Two flanged ball bearings, 8 × 19 × 6 mm, sit in one 19 mm through bore of a robot joint. Their flanges bear on the bore's two ends, 19 mm apart. Taking the bore's middle as zero, their inner sides lie at ±5 mm, with some scatter from piece to piece. Design what goes between them.

An 8 mm shaft is pushed through after both bearings are in, and nobody can reach the middle by then. Later the inner rings are clamped toward each other with 250 N. They must end up very slightly preloaded, so that the joint has no play. The inner rings end at 11.5 mm diameter; touch nothing outside that. The joint swings to and fro indoors. There are six joints to a robot, so 60 a year.

Preload comes from length: the spacer is 0.02 mm shorter than the gap that is left when the inner rings are pushed toward each other and their play is gone. Clamping draws them together by that last 0.02 mm, against the balls. Measured with the rings loose, the gap could hold a few hundredths of play, and 0.02 mm might not take that up. The gap scatters by more than 0.02 mm. Each spacer is therefore faced to the gap measured between its own two bearings, nominally 9.98 mm.

With both bearings in, the spacer could no longer be put between them, so each is measured alone in the bore: the depth from the open end to its inner ring, pushed inward with about 5 N. The two depths, nominally 14.5 mm each, less the bore's length of 19 mm give the gap of 10 mm. The bearing measured first is pushed out again by its outer ring, and goes back in after the spacer. At 60 a year that is affordable.

An 11 mm boss, 1 mm long at each end, touches only the inner rings. With the bore's chamfer taken off, 250 N gives about 8 MPa there, so aluminium 6061 is enough.

Loose in the bore, a thin sleeve would drop out of the shaft's way. The middle is therefore 18.5 mm across and lies at most about 0.25 mm off centre. The 0.5 mm chamfers on the 8.1 mm bore guide the shaft in.

CAD program (build123d, mm):

```python
"""Inner spacer. One end is z = 0; the bore's middle, the brief's zero, is at half its length."""

from build123d import *

LEAD = 0.5  # lead-in chamfer
ARM_T = 19
F698_W = 6
F698_FLANGE = 1.5
SPACER_BORE, SPACER_NIP = 8.1, 0.02  # nip: each inner spacer is faced that much under the gap measured between its own two bearings
SPACER_RIM_D, SPACER_BOSS_D, SPACER_BOSS_L = 18.5, 11, 1  # the rim centres the inner spacer in its bore until the shaft is in
BEARING_FACE = ARM_T / 2 + F698_FLANGE
INNER_SPACER_L = 2 * (BEARING_FACE - F698_W) - SPACER_NIP


def outline(profile):
    """The (radius, z) points of a closed turned profile; a corner is (diameter, z) or (diameter, z, chamfer)."""
    corners = [Vector(c[0] / 2, c[1]) for c in profile]
    points = []
    for k, corner in enumerate(corners):
        size = profile[k][2] if len(profile[k]) > 2 else 0
        neighbours = (corners[k - 1], corners[(k + 1) % len(corners)])
        points += [corner + (n - corner).normalized() * size for n in neighbours] if size else [corner]
    return [(p.X, p.Y) for p in points]


def turned(profile):
    """The half section of a turned piece, to revolve about Z."""
    with BuildSketch(Plane.XZ) as section:
        with BuildLine():
            Polyline(*outline(profile), close=True)
        make_face()
    return section.sketch


INNER_SPACER = [
    (SPACER_BOSS_D, 0), (SPACER_BOSS_D, SPACER_BOSS_L), (SPACER_RIM_D, SPACER_BOSS_L, LEAD), (SPACER_RIM_D, INNER_SPACER_L - SPACER_BOSS_L, LEAD),
    (SPACER_BOSS_D, INNER_SPACER_L - SPACER_BOSS_L), (SPACER_BOSS_D, INNER_SPACER_L), (SPACER_BORE, INNER_SPACER_L, LEAD), (SPACER_BORE, 0, LEAD),
]

with BuildPart() as spacer:
    revolve(turned(INNER_SPACER), Axis.Z)

result = spacer.part
```
